A robot's forearm rolls ±195° on a hollow reducer. We need the adapter between the two. Datum: the reducer's output face, heights forward, in mm.

- Reducer output: ring Ø112 behind the face, twelve M5 on Ø96 from 15°, O-ring 70 × 2 in the face. Its fixed case, Ø142, ends at −10; the heads of its twelve M5 screws, on Ø131, stand out to −9.
- Forearm: face at +10, Ø148, bore Ø80 and 5 deep. Ten M6 screws come from the forearm's side on Ø124, at 26, 44, 90, 136, 154, 206, 224, 270, 316 and 334°. A Ø6 locating pin stands at 0° on the same circle.
- A steel tube for cables is pressed into the centre, Ø31.

Peak loads are 216 N m of torque and 500 N m of tilting. Keep it light, since it rides far out on the arm. The yearly need is 300.

The part is round, light and full of holes: 6061-T6 bar, turned, then drilled in one setting.

The two screw circles lie close together, so the flange works at two levels. A 112 mm recess, 8 mm deep, drops over the reducer's ring and centres on it. Outside that ring the rim is 18 mm thick, which gives the M6 threads room for two diameters of grip in aluminium. The rim still stops 2 mm short of the fixed case, and 1 mm short of the screw heads that stand out of it.

The twelve M5 heads sink 5.5 mm into the front face, so the forearm can sit flat over them. Tilting loads the worst of them with about 4 × 500 / (12 × 0.096) = 1.7 kN.

A spigot 79.96 mm in diameter and 4 mm high centres the forearm. The pin hole sets its angle. The middle is left 14 mm long at 31 mm bore, to grip the pressed tube, and its back face covers the O-ring.

CAD program (OpenSCAD, mm):

```openscad
// J4 output flange. z points forward, and the reducer's output face, the brief's datum, lies at z = 252.

$fn = 192;

LEAD_IN = 0.5;
PLAY = 0.04;  // off the diameter of a spigot
CLEAR = 5.5;  // M5
COUNTERBORE = 10;
J4_FACE_X = 252;
BELL_R = 74;
BELL_CIRCLE = 124;
SPIGOT_D = 80;
SPIGOT_H = 4;
OUTPUT_X = 244;
ROOT_X = 262;
GUIDE_D = 30;
RECESS_D = 112;

CONE = tan(20);  // a carbide drill's point
eps = 0.5;

J4_OUTPUT_CIRCLE = 96;
J4_OUTPUT_SCREWS = [for (k = [0:11]) 15 + k * 30];
BELL_SCREWS = [26, 44, 90, 136, 154, 206, 224, 270, 316, 334];

OUTPUT_END = ROOT_X + SPIGOT_H;


// A turned section with every standing edge broken.
module output_flange() {
    spigot_r = (SPIGOT_D - PLAY) / 2;
    guide_r = (GUIDE_D + 1) / 2;
    recess_r = RECESS_D / 2;
    c = LEAD_IN;

    rotate_extrude()
        polygon([
            [BELL_R - c, OUTPUT_X], [BELL_R, OUTPUT_X + c],
            [BELL_R, ROOT_X - c], [BELL_R - c, ROOT_X],
            [spigot_r, ROOT_X],
            [spigot_r, OUTPUT_END - c], [spigot_r - c, OUTPUT_END],
            [guide_r + c, OUTPUT_END], [guide_r, OUTPUT_END - c],
            [guide_r, J4_FACE_X + c], [guide_r + c, J4_FACE_X],
            [recess_r, J4_FACE_X],
            [recess_r, OUTPUT_X + c], [recess_r + c, OUTPUT_X]
        ]);
}


// Counterbored clearance holes.
module sunk(top, seat, under) {
    translate([0, 0, seat])
        cylinder(d = COUNTERBORE, h = top - seat + eps);
    translate([0, 0, under - 1])
        cylinder(d = CLEAR, h = seat - under + 1 + eps);
}


module tapped(m, top, through) {
    translate([0, 0, top - through - eps])
        cylinder(d = m, h = through + 2 * eps);
}


// spare: drilled beyond the reamer
module reamed(d, top, depth, spare = 1.5) {
    r = d / 2;
    core = r - 0.1;
    floor_z = top - depth - spare;

    rotate_extrude()
        polygon([
            [0, floor_z - core * CONE], [core, floor_z],
            [core, top - depth], [r, top - depth],
            [r, top + eps], [0, top + eps]
        ]);
}


difference() {
    output_flange();

    for (a = J4_OUTPUT_SCREWS)
        rotate([0, 0, a])
            translate([J4_OUTPUT_CIRCLE / 2, 0, 0])
                sunk(ROOT_X, ROOT_X - 5.5, J4_FACE_X);

    for (a = BELL_SCREWS)
        rotate([0, 0, a])
            translate([BELL_CIRCLE / 2, 0, 0])
                tapped(6, ROOT_X, ROOT_X - OUTPUT_X);

    translate([BELL_CIRCLE / 2, 0, 0])
        reamed(6, ROOT_X, 8);
}
```
